An M6 button-head screw (head 10.5 mm across and 3.3 mm high) in the end of a drive shaft has to hold a hub on through this part, with about 5 kN when tightened to 6 N m. The hub's flat face has a 17 mm bore with a keyway reaching 10.8 mm from the axis, and the shaft ends 0.5 mm below that face. Part and screw head share a pocket 30 mm across and 8 mm deep in the wheel outside; the place is damp, and 200 are needed a year.

The part bridges from the screw's head to the rim of a 17 mm bore, so it works in bending. Treated as a strip along the head's edge, 5,000 N over a 3.25 mm lever gives 493 N mm per mm. At 4 mm thick that is 6 x 493 / 4² = 185 MPa, below the 235 MPa yield of mild steel. The strip leaves out the hoop stress, which is highest at the hole's edge: worked as a round plate with a 6.6 mm hole, the part reaches about 230 MPa there, so it has next to no margin against first yield. A little yielding at that edge does no harm, because the whole ring, 9.7 mm wide, has to yield before it dishes: that takes 235 x 4²/4 x 9.7 = 9,120 N mm per radian, and the screw brings 5,000 x 3.25 / 2π = 2,590, a factor of 3.5. With the head on top the stack is 7.3 mm, which leaves 0.7 mm in the pocket.

A 26 mm outside diameter covers the keyway's end and keeps the key in, with 2 mm to the pocket's wall all round. The hole is 6.6 mm. It is a flat disc, so it is cut by laser and zinc plated against damp.

The model, in CadQuery:

```python
"""Shaft washer. Clamps hub and bearing against the shaft's collar."""

import cadquery as cq

CLEAR = {3: 3.4, 4: 4.5, 5: 5.5, 6: 6.6, 8: 9}  # ISO 273 medium
SHAFT_WASHER_D = 26
SHAFT_WASHER_T = 4
outside = SHAFT_WASHER_D
bore = CLEAR[6]
length = SHAFT_WASHER_T

result = cq.Workplane("XY").circle(outside / 2).circle(bore / 2).extrude(length)
```
